At the front of the mower's lifting frame, a cross member ties the two arms together and carries the gauge wheel that the frame stands on.

Heights are from the ground with the mower level. The arms' inner faces are 492 mm apart, and there the arms reach from 213 to 266 mm. The gauge wheel's upright stem turns in a round steel boss, 39.8 mm in diameter and 60 mm long, midway between the arms. The boss starts at 227.5 mm and must be held square. Ahead of the stem's axis 42 mm are free, and behind it 38 mm.

The wheel trails 45 mm from the stem's axis and swivels all the way round. It pushes up with 1 kN, and 2.5 kN over a bump. When it meets an edge it also pushes back with 1 kN at the ground. Two small plates for the deck's front bolts are welded to the member's rear face. The frame is welded steel, painted, and always in wet grass. Forty are needed a year.

The push at the ground twists this member, so it should be a closed section. I saw it from 60 x 30 x 3 mm S235 box, 492 mm long, and weld it between the arms.

A 40 mm hole through both walls takes the boss. Held in two walls 30 mm apart, the boss stays square better than it would on a single plate.

The hole is the weak section. With 2.5 kN in the middle of a simple span, the moment is 2,500 x 492 / 4 = 307 Nm, and what is left beside the hole sees about 190 MPa. With the wheel swung to one side, its trail adds 2,500 x 45 / 2 = 56 Nm, which makes about 225 MPa, against a yield of 235. That leaves little in hand. The welded ends and the boss itself lower the stress. The twist, 1 kN at about 250 mm and 2.5 kN at the 45 mm of trail, comes to about 360 Nm. It is shared by the two halves and adds some 20 MPa of shear in the closed box. The push back also bends the member rearward with 1,000 x 492 / 4 = 123 Nm, some 20 MPa beside the hole. The wheel then trails straight behind, so this adds to the 190 MPa and makes about 210.

Laid flat, the box leaves 10 mm of wall on each side of the hole and stays within the room before and behind the stem.

The model, in CadQuery:

```python
"""Hanger beam, about its middle, which lies on the stem's axis, 247 above the ground; x runs from arm to arm and y forward."""

import cadquery as cq

T8 = 7.94
ARM_X = 250
GAUGE_BOSS_D = 40
GAUGE_BEAM = (60, 30, 3)


def box_tube(wide, high, wall, half):
    outside = cq.Workplane("XY").box(2 * half, wide, high).edges("|X").fillet(2 * wall)
    inside = cq.Workplane("XY").box(2 * half, wide - 2 * wall, high - 2 * wall).edges("|X").fillet(wall)
    return outside.cut(inside)


part = (
    box_tube(*GAUGE_BEAM, ARM_X - T8 / 2)
    .faces(">Z")
    .workplane(origin=(0, 0, 0))
    .hole(GAUGE_BOSS_D)
)

result = part
```
